One part joins everything in a 530 g outdoor quadcopter (-20 to 50 °C, 20,000 a year); measured from floor and centre line, front is -y. Four arms drop in on the diagonals, each on two 2 mm screws 32.4 mm out and ±11 mm aside at 88 mm, and each lifts 2.7 N at 107.5 mm; a 37.6 mm square battery rises inside to 82.9 mm, and its 5 x 21.5 mm receptacle (5 mm out toward the +x +y arm, long side across) to 85.5 mm, onto the blades of a power board at 89.7 mm with M2 screws 21.6 mm out on the axes. Screws also hold a dome at (±7, ±34.9), height 99.6, an antenna bridge at (±34.9, ±7), height 92.5, and a light ring with four 16 mm wide cooling strips, 28.6 mm out on the diagonals; the strips are the 1.2 mm thick tongues of the arm covers, their undersides at 68.4 mm on the light's heat spreader, which has locating holes at (±27.5, 0), and the light's 10.8 x 4.2 mm socket comes up through this part at (0, 28.6); 7.2 mm struts enter along ±x, each held by a 1.2 mm screw 35.2 mm out, and an 8.9 x 8.1 mm button at 87.3 mm sits over a service socket at 76.2 mm in front; a lampshade hangs below 67.5 mm.

Many screw points around a battery call for a moulding, and the arms' pull for a stiff one: PA6-GF30 with 1.6 mm outer walls.

The outline is an octagon, 81.4 mm over the axis faces and 71.2 mm over the diagonals at its foot. Its faces lean 4°, which is also draft. The arm windows are open at the top, so the arms drop in and the mould needs no slides there. One slide forms the button's opening and the port.

The battery well narrows from 39.2 mm at its mouth to 38.1 mm at its roof, and so centres the 37.6 mm pack. Eight ribs catch the pack if it lifts 0.5 mm, and slots in the roof let air through. The posts are cored from below to avoid thick sections, and ribs tie them to the walls. The M2 screws of power board and light get brass inserts; those of arms, dome and bridge form their own thread. A 1.8 mm lip underneath locates the lamp shade.

The model, in FreeCAD:

```python
"""Centre frame."""

import math
import FreeCAD as App
import Part
from FreeCAD import Vector

ARM_TURNS = (225, 315, 45, 135)
DRAFT = 0.6
PLAY, GATE_ROOM = 0.15, 0.6
TINY, SMALL, LARGE = 1.2, 1.6, 2  # thread-forming screws
PILOT = {TINY: 1, SMALL: 1.3, LARGE: 1.6}
CLEAR = {TINY: 1.5, SMALL: 1.9, LARGE: 2.4}
BOSS = {SMALL: 3.6, LARGE: 4.4}
WAIST_LOW, WAIST_TOP = 68.5, 92.5
WAIST_HALF, WAIST_DIAG, WAIST_CORNER = 40.7, 35.6, 1.5  # at its foot
WAIST_LEAN = 4
WAIST_WALL = 1.6
FLOOR_TOP = WAIST_LOW + WAIST_WALL
WINDOW_HALF = 19.1  # at the sill
BUTTON_SIZE = (8.9, 8.1)
BUTTON_Z = 87.3
BUTTON_GAP = 0.25
PORT_SIZE, PORT_BEZEL, PORT_Z = (5.2, 6.8), (7.2, 8.8, 0.5), 76.2
LIP_INSET, LIP_WALL, LIP_HIGH = 1.75, 1, 1.8  # locates the diffuser, which is the lampshade
POST_AT, POST_SIDE, POST_CORE, POST_GRIP = 34.9, 7, 2.2, 5.5  # posts for dome and carrier
RIB = 1
WELL_HALF, WELL_CORNER, WELL_WALL, WELL_TOP, WELL_DRAFT = 19.6, 10.2, 1.2, 84.9, 2  # roofs the battery and leads it onto its blades
STACK_PITCH = 30.5  # standard board pattern, turned to the arms
STACK_AT = STACK_PITCH / math.sqrt(2)
STACK_BOSS, INSERT_D, INSERT_LONG = 6, 3, 3
ROOF_VENT, ROOF_VENT_AT, CORE_VENT = (3.2, 11, 1), 16, (8, 8, 2)  # over the grooves between the cells, and over their core
LAMP_SCREW_AT, LAMP_BOSS_TOP, LAMP_INSERT_HEAD = 28.6, 74.8, (4.6, 0.5)
LAMP_DOWELS, LAMP_DOWEL = [(-27.5, 0), (27.5, 0)], 2.3  # they locate the heat spreader
DOME_POST_TOP = 99.6
ARM_ROOF = 1.4
LUG_X = 32.4
LUG_Y = 11
LUG_SEAT = 88
COVER_WALL = 1.2
COVER_LOW = WAIST_LOW - 0.1  # its tongue stands proud of the frame, so that the heat spreader is drawn against it
COVER_PLAN = [(25.2, 8), (46.5, 8), (52, 5.7), (93.4, 3.5), (93.4, 2.3)]  # half widths
COVER_ROOF_END = 32
STRUT_WIDE = 7.2
TONGUE_END = 31.8
TONGUE_TOP = 71.5
TUNNEL_ROOF = 1.1
STRUT_SCREW_X = 35.2
CELL_LONG = 65
CELL_AT = 9.45
PACK_LOW = 13.8
PACK_FOOT = 0.6
PACK_CAP = 3.5
PACK_TOP = PACK_LOW + PACK_FOOT + CELL_LONG + PACK_CAP
PACK_STOP, PACK_FLOAT = (3.8, 1.2), 0.5  # eight ribs in the well take the pack after that much lift
HEADER = (5, 21.5, 3)
HEADER_AT = 5
HEADER_PLAY = 0.5
SPREADER = 1.5
POWER_BOARD = (30, 32, 89.7, 1.6)
STACK_CORE_TOP = POWER_BOARD[2] - INSERT_LONG - 1
LAMP_WINDOW, LAMP_WINDOW_AT = (12.6, 6.4, 1), 28.6
KERB, KERB_AT, KERB_TOP = (14.6, 9.2, 2), 29, 72  # keeps water on the floor out of the lamp's socket
SERVICE_SOCKET = (7.6, 9, 6.4)


def slope(angle):
    return math.tan(math.radians(angle))


def octagon_corners(half, diag):
    side = diag * math.sqrt(2) - half
    return [(half, -side), (half, side), (side, half), (-side, half), (-half, side), (-half, -side), (-side, -half), (side, -half)]


def rounded_polygon(corners, radius):
    """A closed wire through the corners, each rounded to the radius."""
    points = [Vector(x, y, 0) for x, y in corners]
    arcs = []
    for i, point in enumerate(points):
        back = (points[i - 1] - point).normalize()
        ahead = (points[(i + 1) % len(points)] - point).normalize()
        half_angle = back.getAngle(ahead) / 2
        reach = radius / math.tan(half_angle)
        middle = (back + ahead).normalize() * (radius / math.sin(half_angle) - radius)
        arcs.append((point + back * reach, point + middle, point + ahead * reach))
    edges = []
    for i, arc in enumerate(arcs):
        edges.append(Part.Arc(*arc).toShape())
        edges.append(Part.LineSegment(arc[2], arcs[(i + 1) % len(arcs)][0]).toShape())
    return Part.Wire(edges)


def octagon(half, diag, corner):
    return rounded_polygon(octagon_corners(half, diag), corner)


def rounded(width, length, corner):
    x, y = width / 2, length / 2
    return rounded_polygon([(x, -y), (x, y), (-x, y), (-x, -y)], corner)


def lofted(*rows):
    """A solid with straight flanks through (z, outline) rows."""
    return Part.makeLoft([outline.translated(Vector(0, 0, z)) for z, outline in rows], True, True)


def prism(outline, low, high):
    return Part.Face(outline.translated(Vector(0, 0, low))).extrude(Vector(0, 0, high - low))


def pin(d, foot, tip, angle=DRAFT):
    """A drafted round boss or core pin about the z axis: d across at z = tip, thicker toward z = foot."""
    big = d / 2 + abs(tip - foot) * slope(angle)
    low_radius, top_radius = (big, d / 2) if tip > foot else (d / 2, big)
    return Part.makeCone(low_radius, top_radius, abs(tip - foot), Vector(0, 0, min(foot, tip)))


def rod(d, low, high):
    return Part.makeCylinder(d / 2, high - low, Vector(0, 0, low))


def blade(width, length, foot, tip, angle=DRAFT, corner=0.3):
    """A drafted rib or slot about the z axis: width by length at z = tip, larger toward z = foot."""
    more = abs(tip - foot) * slope(angle)
    return lofted(*sorted([(foot, rounded(width + 2 * more, length + 2 * more, corner + more)), (tip, rounded(width, length, corner))], key=lambda row: row[0]))


def waist(z, inset=0.0):
    grow = (z - WAIST_LOW) * slope(WAIST_LEAN) - inset
    return octagon(WAIST_HALF + grow, WAIST_DIAG + grow, max(WAIST_CORNER - inset, 0.8))


def front_face(z):
    """The leaning outside of the waist wall that lies toward -y, with its origin at height z."""
    return App.Placement(Vector(0, -WAIST_HALF - (z - WAIST_LOW) * slope(WAIST_LEAN), z), App.Rotation(Vector(1, 0, 0), 90 + WAIST_LEAN))


def well(z, grow=0.0):
    """The battery well's outline, which narrows upward."""
    less = (z - WAIST_LOW) * slope(WELL_DRAFT) - grow
    return rounded(2 * (WELL_HALF - less), 2 * (WELL_HALF - less), WELL_CORNER - less)


def turned(angle, x=0.0, y=0.0):
    """The place (x, y), turned about the z axis."""
    return App.Placement(Vector(0, 0, 0), App.Rotation(Vector(0, 0, 1), angle)) * App.Placement(Vector(x, y, 0), App.Rotation())


def diagonal(radius, side=0.0):
    """Four places, one toward each arm."""
    return [turned(turn, radius, side) for turn in ARM_TURNS]


def polar(radius, side=0.0):
    """Four places, one toward each main wall."""
    return [turned(turn, radius, side) for turn in (0, 90, 180, 270)]


def copies(shape, places):
    return [shape.transformed(place.toMatrix()) for place in places]


HEADER_PLACE = turned(45, HEADER_AT)
COVER_ROOT, COVER_HALF = COVER_PLAN[0]
TONGUE_SEAT = COVER_LOW + COVER_WALL


def make_centre_frame():
    roof = WELL_TOP + WELL_WALL
    tunnel = (2 * (WAIST_HALF - TONGUE_END + GATE_ROOM), STRUT_WIDE + 2 * PLAY)
    frame = lofted((WAIST_LOW, waist(WAIST_LOW)), (WAIST_TOP, waist(WAIST_TOP)))
    frame = frame.cut(lofted((FLOOR_TOP, waist(FLOOR_TOP, WAIST_WALL)), (WAIST_TOP + 1, waist(WAIST_TOP + 1, WAIST_WALL))))
    # windows for the arms
    frame = frame.cut(copies(blade(8, 2 * WINDOW_HALF, WAIST_TOP + 1, FLOOR_TOP), diagonal(WAIST_DIAG)))
    # lip inside the diffuser
    lip_low = WAIST_LOW - LIP_HIGH
    gap = 2 * LUG_Y + BOSS[LARGE]
    lip = prism(waist(WAIST_LOW, LIP_INSET), lip_low, WAIST_LOW)
    lip = lip.cut(prism(waist(WAIST_LOW, LIP_INSET + LIP_WALL), lip_low, WAIST_LOW))
    lip = lip.cut(copies(Part.makeBox(BOSS[LARGE], gap, LIP_HIGH, Vector(-BOSS[LARGE] / 2, -gap / 2, lip_low)), diagonal(LUG_X)))
    frame = frame.fuse(lip)

    # Bosses for the arms, cored from below and braced against the battery well
    for side in (-1, 1):
        places = diagonal(LUG_X, side * LUG_Y)
        brace = blade(12, RIB, FLOOR_TOP, roof - 0.2)
        frame = frame.fuse(copies(pin(BOSS[LARGE], FLOOR_TOP, LUG_SEAT), places))
        frame = frame.fuse(copies(brace, [place * turned(side * 30, -6) for place in places]))
        frame = frame.cut(copies(pin(POST_CORE, WAIST_LOW, LUG_SEAT - POST_GRIP), places))
        frame = frame.cut(copies(rod(PILOT[LARGE], LUG_SEAT - POST_GRIP, LUG_SEAT), places))

    # Pockets for the tongues of the arm covers; the floor drains out over each tongue
    pocket = 2 * (COVER_HALF + PLAY)
    frame = frame.fuse(copies(blade(10, pocket + 2 * WELL_WALL, FLOOR_TOP, TONGUE_SEAT + ARM_ROOF), diagonal(COVER_ROOF_END - 5)))
    frame = frame.cut(copies(blade(16, pocket, WAIST_LOW, TONGUE_SEAT), diagonal(COVER_ROOT - PLAY + 8)))
    frame = frame.cut(copies(Part.makeBox(8, pocket, WAIST_WALL, Vector(0, -pocket / 2, WAIST_LOW)), diagonal(COVER_ROOF_END)))

    # Battery well, with a boss for the board stack on each side
    frame = frame.fuse(lofted((FLOOR_TOP, well(FLOOR_TOP, WELL_WALL)), (roof, well(roof, WELL_WALL))))
    places = polar(STACK_AT)
    frame = frame.fuse(copies(pin(STACK_BOSS, FLOOR_TOP, POWER_BOARD[2]), places))
    frame = frame.cut(copies(pin(STACK_BOSS - 2 * WELL_WALL, WAIST_LOW, STACK_CORE_TOP), places))
    frame = frame.cut(copies(rod(INSERT_D, WELL_TOP, POWER_BOARD[2]), places))
    frame = frame.cut(copies(blade(4, 2.4, WAIST_LOW, WELL_TOP - 0.5), polar(STACK_AT - 2)))
    frame = frame.cut(lofted((WAIST_LOW, well(WAIST_LOW)), (WELL_TOP, well(WELL_TOP))))
    # window for the pack's receptacle, and vents
    header = prism(rounded(HEADER[0] + 2 * HEADER_PLAY, HEADER[1] + 2 * HEADER_PLAY, 1), WELL_TOP, roof)
    frame = frame.cut(copies(header, [HEADER_PLACE]))
    frame = frame.cut(copies(prism(rounded(*CORE_VENT), WELL_TOP, roof), [turned(45)]))
    frame = frame.cut(copies(prism(rounded(*ROOF_VENT), WELL_TOP, roof), polar(ROOF_VENT_AT)))
    for side in (-1, 1):  # stops over the rims of the cells
        stop = blade(*PACK_STOP, WELL_TOP + WELL_WALL / 2, PACK_TOP + PACK_FLOAT)
        frame = frame.fuse(copies(stop, polar(WELL_HALF - PACK_STOP[0] / 2, side * CELL_AT)))

    # Posts for dome and carrier, cored from below and tied to the wall
    wall_face = App.Placement(Vector(WAIST_HALF - POST_AT - 0.8, 0, WAIST_LOW), App.Rotation(Vector(0, 1, 0), WAIST_LEAN))
    outside = Part.makeBox(10, 10, 40, Vector(0, -5, -5)).transformed(wall_face.toMatrix())
    tie = blade(7, RIB - 0.1, FLOOR_TOP, WAIST_TOP - 4).translated(Vector(4.5, 0, 0)).cut(outside)
    for turn, top in ((0, WAIST_TOP), (90, DOME_POST_TOP), (180, WAIST_TOP), (270, DOME_POST_TOP)):
        places = [turned(turn, POST_AT, y) for y in (-POST_SIDE, POST_SIDE)]
        frame = frame.fuse(copies(pin(BOSS[SMALL] + 0.4, FLOOR_TOP, top), places))
        frame = frame.fuse(copies(tie, places))
        frame = frame.cut(copies(pin(POST_CORE, WAIST_LOW, top - POST_GRIP), places))
        frame = frame.cut(copies(rod(PILOT[SMALL], top - POST_GRIP, top), places))

    # Tunnels for the tongues of the side struts
    places = [turned(turn, STRUT_SCREW_X) for turn in (0, 180)]
    housing = blade(2 * (STRUT_SCREW_X - TONGUE_END + WELL_WALL + GATE_ROOM), tunnel[1] + 2 * WELL_WALL, FLOOR_TOP, TONGUE_TOP + TUNNEL_ROOF)
    frame = frame.fuse(copies(housing, places))
    frame = frame.cut(copies(rod(CLEAR[TINY], TONGUE_TOP, TONGUE_TOP + TUNNEL_ROOF), places))
    frame = frame.cut(copies(blade(*tunnel, WAIST_LOW - LIP_HIGH, TONGUE_TOP), [turned(turn, WAIST_HALF) for turn in (0, 180)]))

    # Bosses for the lamp's inserts, whose heads the covers' tongues are clamped on
    places = diagonal(LAMP_SCREW_AT)
    frame = frame.fuse(copies(pin(STACK_BOSS, FLOOR_TOP, LAMP_BOSS_TOP), places))
    frame = frame.fuse(copies(blade(3, 2 * RIB, FLOOR_TOP, LAMP_BOSS_TOP - 0.5), diagonal(LAMP_SCREW_AT - STACK_BOSS / 2)))
    frame = frame.cut(copies(rod(LAMP_INSERT_HEAD[0] + 2 * PLAY, TONGUE_SEAT, TONGUE_SEAT + LAMP_INSERT_HEAD[1]), places))
    frame = frame.cut(copies(rod(INSERT_D, TONGUE_SEAT, LAMP_BOSS_TOP - WELL_WALL), places))
    dowel = pin(LAMP_DOWEL - 0.2, WAIST_LOW, COVER_LOW - SPREADER + 0.3, 5)
    frame = frame.fuse([dowel.translated(Vector(x, y, 0)) for x, y in LAMP_DOWELS])
    frame = frame.fuse(prism(rounded(*KERB), FLOOR_TOP, KERB_TOP).translated(Vector(0, KERB_AT, 0)))
    frame = frame.cut(prism(rounded(*LAMP_WINDOW), WAIST_LOW, KERB_TOP).translated(Vector(0, LAMP_WINDOW_AT, 0)))

    for x in (-PORT_SIZE[0] / 2, PORT_SIZE[0] / 2):  # ribs behind the service socket take the push of a plug
        rib = blade(RIB, 4, FLOOR_TOP, PORT_Z - 1.5)
        frame = frame.fuse(rib.translated(Vector(x, SERVICE_SOCKET[2] + WAIST_WALL + 1.9 - WAIST_HALF, 0)))

    # Button opening, and the service port with its bezel
    for z, size, corner, deep in (
        (BUTTON_Z, [s + 2 * BUTTON_GAP for s in BUTTON_SIZE], 1.7, WAIST_WALL + 0.2),
        (PORT_Z, PORT_SIZE, 0.5, WAIST_WALL + 0.2),
        (PORT_Z, PORT_BEZEL[:2], 1, PORT_BEZEL[2]),
    ):
        opening = Part.Face(rounded(*size, corner)).transformed(front_face(z).toMatrix())
        frame = frame.cut(opening.translated(Vector(0, -1, 0)).extrude(Vector(0, deep + 1, 0)))
    return frame.removeSplitter()


result = make_centre_frame()
Part.show(result)
```
